Behind the middle bench, a moulded deck covers the frame, and the rear seat's steelwork is bolted down through it. Design the cross piece that takes those bolts. There are two in every cart, so 4,000 a year.

It stands on two uprights, 40 mm square, centred 270 mm each side of the cart's centre line. The seat's M8 bolts come down 330 mm each side of that line. Each runs in a steel sleeve of 14 mm outside diameter, welded into your piece. The deck lies on top, and inside it there is about 1,040 mm of width.

The worst load comes from the seat belts: up to 6 kN, up or down, at each bolt. It is sheltered from rain but not from damp.

A sawn length of 40 x 40 x 2 S235 box tube does this job. It matches the uprights' 40 mm, so it can be welded round their tops, and its flat upper face carries the deck.

The bolts are 40 mm outside the uprights' faces. 6 kN x 40 mm = 240 Nm, and on the tube's 3.5 cm³ that is about 69 MPa, so 2 mm of wall is enough. The 14 mm holes go through both walls for the sleeves, which keep the bolts from crushing the tube. They sit where the bending has fallen to nothing.

At 1,000 mm the bar supports the deck over nearly its whole width and still clears its sides. Two square cuts and two drilled holes are all the work before welding and powder coat.

CAD program (FreeCAD, mm):

```python
"""Deck bar."""

import FreeCAD as App
import Part
from FreeCAD import Vector

SIDES = (-1, 1)


def box_tube(w, h, wall):
    return {"w": w, "h": h, "wall": wall, "r": wall + 1}


def rounded_bar(length, w, h, r):
    """A solid bar along x, about its middle, with its long edges rounded."""
    box = Part.makeBox(length, w, h, Vector(-length / 2, -w / 2, -h / 2))
    edges = [e for e in box.Edges if e.BoundBox.XLength > length / 2]
    return box.makeFillet(r, edges)


def bar(stock, length):
    """A sawn length along x, about its middle."""
    w, h, wall, r = stock["w"], stock["h"], stock["wall"], stock["r"]
    bore = rounded_bar(length, w - 2 * wall, h - 2 * wall, r - wall)
    return rounded_bar(length, w, h, r).cut(bore)


TUBE_40 = box_tube(40, 40, 2)
M8_HOLE = 14
KIT_Y = 330
stock = TUBE_40
length = 1000
holes = [(s * KIT_Y, 0) for s in SIDES]
d = M8_HOLE

h = stock["h"]
drills = [Part.makeCylinder(d / 2, h + 2, Vector(x, y, -h / 2 - 1)) for x, y in holes]
result = bar(stock, length).cut(drills)
Part.show(result)
```
